Each end of a slider's sealing band, 24 mm wide and 0.1 mm thick, is held down on a flat metal seat by one of these, 10,000 a year in all. Two M3 pan-head screws, with heads 5.6 mm across, enter the seat 29 mm apart, 5.5 mm from the end of the slider's body; at one end the seat is a notch 45 mm wide that reaches 10.5 mm from the body. In a hard stop the moving table's end piece can overhang the seat by 2 mm, with its underside 1.5 mm above it. The band must come off for greasing, and the clamp is exposed to workshop air.

A flat plate across the band does the job, since the screws stand outside it. I blank it from 0.8 mm stainless 304, pierced in the same stroke, then tumbled and passivated; it stays bare in workshop air and can be unscrewed many times without a coating to wear.

It is 35 x 8 mm with 2 mm corners. The 3.4 mm holes clear the band's edges by 0.8 mm, so the band needs no holes of its own, and 1.3 mm of metal is left beyond each. The 8 mm width spans 1.5 to 9.5 mm from the body, which fits the notch with 1 mm to spare.

Height is what limits the thickness. On the band the plate's top lies 0.9 mm above the seat, so an overhanging end piece still passes 0.6 mm above it.

CAD program (build123d, mm):

```python
"""Band clamp."""

from build123d import *

clamp_length = 35
clamp_width = 8
clamp_thick = 0.8
clamp_screw_y = 14.5
clearance = {2.5: 2.9, 3: 3.4}


def outline(points, plane=Plane.XY):
    """A face through (u, v) or (u, v, corner radius)."""
    with BuildSketch() as shape:
        Polygon(*[p[:2] for p in points], align=None)
        for p in points:
            if len(p) > 2:
                fillet(shape.vertices().sort_by_distance((*p[:2], 0))[0], p[2])
    return plane * shape.sketch


def symmetric(half):
    return [*half, *[(-u, *rest) for u, *rest in reversed(half)]]


def clamp_corners():
    return symmetric([(clamp_width / 2, -clamp_length / 2, 2), (clamp_width / 2, clamp_length / 2, 2)])


with BuildPart() as clamp:
    with BuildSketch():
        add(outline(clamp_corners()))
        with Locations((0, clamp_screw_y), (0, -clamp_screw_y)):
            Circle(clearance[3] / 2, mode=Mode.SUBTRACT)
    extrude(amount=clamp_thick)

result = clamp.part
```
